A drone carries a cardboard meal box by a 12 mm aluminium tube that runs across its inside, and one of these at each end passes the weight from the box's 1 mm card wall to the tube. The tube's axis lies 10.3 mm below the underside of the lid, which should rest here so that it carries nothing; the two walls are 278.6 mm apart, the tube is 278.1 mm long, and the meal needs 240 mm between the cleats. In a hard landing each end takes up to 65 N before the box meets the ground, and the tube is sprung in by hand. We need 40 a year.

Card tears where a load is concentrated, so the job is to spread 65 N over a wide patch of wall. A flat plate glued to the card does this, and 6 mm plywood glues well to card, weighs little and is cut by laser without a tool.

The plate is a trapezium, 45 mm high, widening from 37 mm at the top to 100 mm at the bottom. It bonds over nearly 3,000 mm², so the glue sees about 0.02 MPa.

The box hangs on the tube, so the wood above the hole carries the load. The lid's height leaves 4.3 mm there. Over a 12 mm span, held at both ends, that bends at about 5 MPa, which plywood takes easily. The hole is 12.2 mm, loose enough to spring the tube in, and the walls then keep it from sliding out. Two plates leave 266 mm for the meal.

The part in build123d (millimetres):

```python
"""Box cleat. Glued inside a long wall, it takes the meal's weight to the hanger, which lies on the origin."""

from build123d import *

PLAY = 0.2  # on the diameter of the hanger's hole
PLATE_T = 1.52
FLOOR_Z = 371
BELLY_Z = FLOOR_Z - PLATE_T
POST_L = 126
TRAY_Z = BELLY_Z - POST_L
PAD_SQUEEZED = 6
LATCH_Z = 11
HOOK_SEAT = 35.5
LID_CARD = 0.7
BOX_TOP = TRAY_Z - PLATE_T - PAD_SQUEEZED
HANGER_D = 12
HANGER_Z = TRAY_Z + LATCH_Z - HOOK_SEAT + HANGER_D / 2
CLEAT_W, CLEAT_H, CLEAT_T = 100, 45, 6
CUT = Mode.SUBTRACT


def round_holes(places, d):
    """Holes in the sketch that is being drawn."""
    with Locations(*places):
        Circle(d / 2, mode=CUT)


top = BOX_TOP - LID_CARD - HANGER_Z
with BuildPart() as cleat:
    with BuildSketch() as outline:
        with Locations((0, top)):
            Trapezoid(CLEAT_W, CLEAT_H, 55, align=(Align.CENTER, Align.MAX))
        fillet(outline.vertices(), 4)
        round_holes([(0, -PLAY / 2)], HANGER_D + PLAY)
    extrude(amount=CLEAT_T)

result = cleat.part
```
